- Closes the gear room of a toy's drive block, carries its output and plugs the block to a leg.
- Datum: block's middle plane z = 0, output axis x = y = 0; mm.
- Housing below: 26 × 52, rim at z = 15.5, with screw posts at (±9.1, ±22.1) up to z = 20.1 for 2.2 mm tapping screws.
- Output hub: 7 across, ends at z = 27.7. Round it turns a drum, 14 across, up to z = 26.2. Between the two lie the hub's clutch fingers, which end at z = 26.2 too.
- Gear pin: 1.5 across, at (3.23, 8.4), ends at z = 24. Its gear ends at 21.9.
- Adapters: faces at z = 23.5, covering y = ±10 to ±22, with 4.4 sockets 3.5 deep at (±8, ±16).
- Leg: face at z = 28.
- Load: 12 N across the output shaft at z = 40.2, whose next bearing is the leg (z = 28 to 36); 0.09 N m on the block.
- Greased inside. 200,000 a year.

The drum stands higher than the adapters' faces, so a flat lid won't do. The roof lies at z = 23.5, and a turret 17 mm across rises between the adapters to 27.7, which leaves 0.3 mm to the leg. Its 7.25 mm bore is the hub's outer bearing.

Four round pegs at (±8, ±16), 3.4 mm long and cored, enter the adapters. The 0.09 N m is little for them: 90 / (4 × 17.9) = 1.3 N each. Four more pegs stand on the front and rear faces. Solid, these would be 4.4 mm thick on a 1.4 mm wall and would sink, while their grip rests on 0.03 mm. So each is cored from above and below with a pocket 1.8 mm wide and 2.1 mm long, which leaves a 1.6 mm web behind the gripping lands and still needs no slide.

The screw heads would foul the adapters, so the corners are cut down to z = 21.5, and the heads end just under the roof. The gear pin ends in a blind seat 2 mm deep, which keeps it in.

ABS, injection moulded, with 1.4 mm walls and 1.2 mm in the turret. The mould parts at z = 18, through the front and rear pegs, so they need no slides.

CAD program (build123d, mm):

```python
"""Gear cover."""

from math import degrees, radians, sqrt, tan
from build123d import *

PITCH = 8
PEG = 4.36
PEG_OVER_LANDS = 4.43
PEG_LAND = (0.5, 1.4, 2.6)  # wide, from, to
PEG_LENGTH = 3.4  # one length on every piece; it seats in every hole and socket
PEG_POCKET = (2.1, 1.8)  # long, wide: cores the front and rear pegs, which would sink if solid
PEG_WEB = 1.6  # left between a peg's two pockets
LEAD_IN = 0.3
SEAT = 2.8  # the straight part of a hole
DRAFT = 1
FINE_DRAFT = 0.6
FLOAT = 0.2  # end float at each running face
ADAPTER = 4.5  # thickness of an adapter
PEG_CORE = 2
DRIVE_DEPTH = 26
DRIVE_HEIGHT = 52
DRIVE_HALF = 3.5 * PITCH - ADAPTER
DRIVE_WALL = 1.4
SEAM = 15.5
FRONT_PEGS = 18  # also the cover's parting
NOTCH = (6.3, 19.3, 21.5)  # inner corner of the cover's screw recesses
COVER_SCREWS = (9.1, 22.1)
MOTOR_OFFSET = 16.8
FINE_MODULE = 0.5
FINE_WHEEL = 26
FINE_PINION = 10
LAST_FACE = 3
LAYER = 1.8
FIRST_LAYER = 13.5
GEAR_COLLAR = (3.2, 0.2)  # each gear runs on this plain collar, inside the teeth of the pinion below
GEAR_FLOAT = 0.1
GEAR_PIN = (1.5, 12)  # ISO 2338, shut in at both ends, and so bought to a close length
IDLE_PIN_START = 12
PIN_FLOOR = 0.8
THRUST_BOSS = 3.6
DRUM_FLOOR = 0.8
FINGER = (1.1, 3)  # thick, high
OUTPUT_HUB = 7
OUTPUT_END = 27.7
TURRET = (14.6, 1.2)  # the cover's room for the drum: across, wall
STAGE_CENTRES = FINE_MODULE * (FINE_WHEEL + FINE_PINION) / 2
IDLE_PIN = (sqrt(STAGE_CENTRES**2 - (MOTOR_OFFSET / 2) ** 2), MOTOR_OFFSET / 2)
LAST_LAYER = FIRST_LAYER + 3 * LAYER
GEAR_TOP = LAST_LAYER + LAST_FACE
DRUM_START = GEAR_TOP + 2 * FLOAT
FINGER_START = DRUM_START + DRUM_FLOOR + GEAR_FLOAT
FINGER_END = FINGER_START + FINGER[1]
SCREW_CLEAR = 2.4
X = Vector(1, 0, 0)
Z = Vector(0, 0, 1)
UPRIGHT = (Align.CENTER, Align.CENTER, Align.MIN)


def level(z):
    return Plane.XY.offset(z)


def under(z):
    """The plane at z, looking down: its y runs the other way."""
    return Plane((0, 0, z), x_dir=X, z_dir=-Z)


def four(x, y):
    return [(sx * x, sy * y) for sx in (-1, 1) for sy in (-1, 1)]


def drafted(outline, root, tip, mode=Mode.ADD, angle=FINE_DRAFT):
    """A sketch on Plane.XY as a wall or pocket from z = root to z = tip, narrowing toward the tip."""
    with BuildPart() as prism:
        extrude(outline.sketch, abs(tip - root), dir=Z, taper=angle)
    with Locations((0, 0, root)):
        add(prism.part if tip > root else prism.part.mirror(Plane.XY), mode=mode)


def post(diameter, root, tip, places, mode=Mode.ADD, angle=DRAFT):
    """Drafted round posts, or the cores of holes, from z = root to z = tip, where they have that diameter."""
    height = abs(tip - root)
    with Locations(level(root) if tip > root else under(root)):
        with Locations(*[(p[0], p[1] if tip > root else -p[1]) for p in map(tuple, places)]):
            Cone(diameter / 2 + height * tan(radians(angle)), diameter / 2, height, align=UPRIGHT, mode=mode)


def bore(diameter, mouth, end, places, seat=SEAT):
    """Holes from z = mouth to z = end: a lead-in and a straight seat, with draft beyond the seat."""
    r, lead, depth = diameter / 2, min(LEAD_IN, diameter / 8), abs(end - mouth)
    if depth > seat:
        wall = [(r, lead), (r, seat), (r - (depth - seat) * tan(radians(DRAFT)), depth)]
    else:
        wall = [(r, lead), (r, depth)]
    with BuildPart() as core:
        with BuildSketch(Plane.XZ):
            Polygon((0, 0), (r + lead, 0), *wall, (0, depth), align=None)
        revolve(axis=Axis.Z)
    with Locations(*[Pos(p[0], p[1], mouth) * Rot(180 * (end < mouth), 0, 0) for p in map(tuple, places)]):
        add(core.part, mode=Mode.SUBTRACT)


def peg(pockets=False):
    """A peg along x from the origin, its root a little inside the wall and its lands toward +y and -y. Pockets core it from above and below."""
    r, crest, (wide, start, end) = PEG / 2, PEG_OVER_LANDS / 2, PEG_LAND
    arc = degrees(wide / crest)
    with BuildPart() as part:
        with BuildSketch():
            Polygon((-0.5, 0), (PEG_LENGTH, 0), (PEG_LENGTH, r - LEAD_IN), (PEG_LENGTH - LEAD_IN, r), (-0.5, r), align=None)
        revolve(axis=Axis.X)
        with BuildSketch(*[Plane.XY.rotated((turn - arc / 2, 0, 0)) for turn in (0, 180)]):
            Polygon((start, r - 0.1), (end + 0.4, r - 0.1), (end, crest), (start, crest), align=None)
        revolve(axis=Axis.X, revolution_arc=arc)
        if pockets:
            with BuildSketch(level(PEG_WEB / 2), under(PEG_WEB / -2)):
                with Locations((0.3 + PEG_POCKET[0] / 2, 0)):
                    Rectangle(*PEG_POCKET)
            extrude(amount=PEG, mode=Mode.SUBTRACT)
    return part.part


COVER_SEAT = NOTCH[2] - DRIVE_WALL
TURRET_ROOF = OUTPUT_END - TURRET[1]

roof, cover_peg, edge_peg = DRIVE_HALF - DRIVE_WALL, peg(), peg(pockets=True)
side_pegs = four(PITCH, 2 * PITCH)
with BuildPart() as cover:
    with BuildSketch(mode=Mode.PRIVATE) as outline:
        Rectangle(DRIVE_DEPTH - 0.2, DRIVE_HEIGHT - 0.2)
    drafted(outline, FRONT_PEGS, DRIVE_HALF)
    drafted(outline, FRONT_PEGS, SEAM)
    with Locations(*[(x, y, NOTCH[2]) for x, y in four(NOTCH[0] + PITCH / 2, NOTCH[1] + PITCH / 2)]):
        Box(PITCH, PITCH, PITCH, align=UPRIGHT, mode=Mode.SUBTRACT)
    # gear room
    with BuildSketch(level(SEAM)):
        Rectangle(DRIVE_DEPTH - 2 * DRIVE_WALL - 0.2, DRIVE_HEIGHT - 2 * DRIVE_WALL - 0.2)
    extrude(amount=COVER_SEAT - SEAM, taper=FINE_DRAFT, mode=Mode.SUBTRACT)
    with BuildSketch(level(COVER_SEAT)):
        Rectangle(DRIVE_DEPTH - 2 * DRIVE_WALL - 0.4, 2 * (NOTCH[1] - DRIVE_WALL))
        Rectangle(2 * (NOTCH[0] - DRIVE_WALL), DRIVE_HEIGHT - 2 * DRIVE_WALL - 0.4)
    extrude(amount=roof - COVER_SEAT, mode=Mode.SUBTRACT)
    bore(SCREW_CLEAR, NOTCH[2], COVER_SEAT, four(*COVER_SCREWS))
    # turret over the clutch, with the hub's bearing, and seat of the idle pin
    post(TURRET[0] + 2 * TURRET[1], DRIVE_HALF, OUTPUT_END, [(0, 0)])
    post(TURRET[0], roof, TURRET_ROOF, [(0, 0)], Mode.SUBTRACT, angle=FINE_DRAFT)
    post(OUTPUT_HUB + 3, TURRET_ROOF, FINGER_END + GEAR_FLOAT, [(0, 0)])
    bore(OUTPUT_HUB + 0.25, FINGER_END + GEAR_FLOAT, OUTPUT_END, [(0, 0)])
    post(GEAR_COLLAR[0], roof, GEAR_TOP + GEAR_FLOAT, [IDLE_PIN])
    post(THRUST_BOSS - 0.6, DRIVE_HALF, IDLE_PIN_START + GEAR_PIN[1] + PIN_FLOOR + FLOAT, [IDLE_PIN])
    bore(GEAR_PIN[0] + 0.05, GEAR_TOP + GEAR_FLOAT, IDLE_PIN_START + GEAR_PIN[1] + 0.05, [IDLE_PIN])
    # pegs
    with Locations(*[Pos(x, y, DRIVE_HALF) * Rot(0, -90, 0) for x, y in side_pegs]):
        add(cover_peg)
    post(PEG_CORE, DRIVE_HALF + PEG_LENGTH, DRIVE_HALF, side_pegs, Mode.SUBTRACT)
    with Locations(*[Pos(x, y, FRONT_PEGS) * Rot(0, 0, 180 * (x < 0)) for x, y in four(DRIVE_DEPTH / 2 - 0.1, 2 * PITCH)]):
        add(edge_peg)

result = cover.part
```
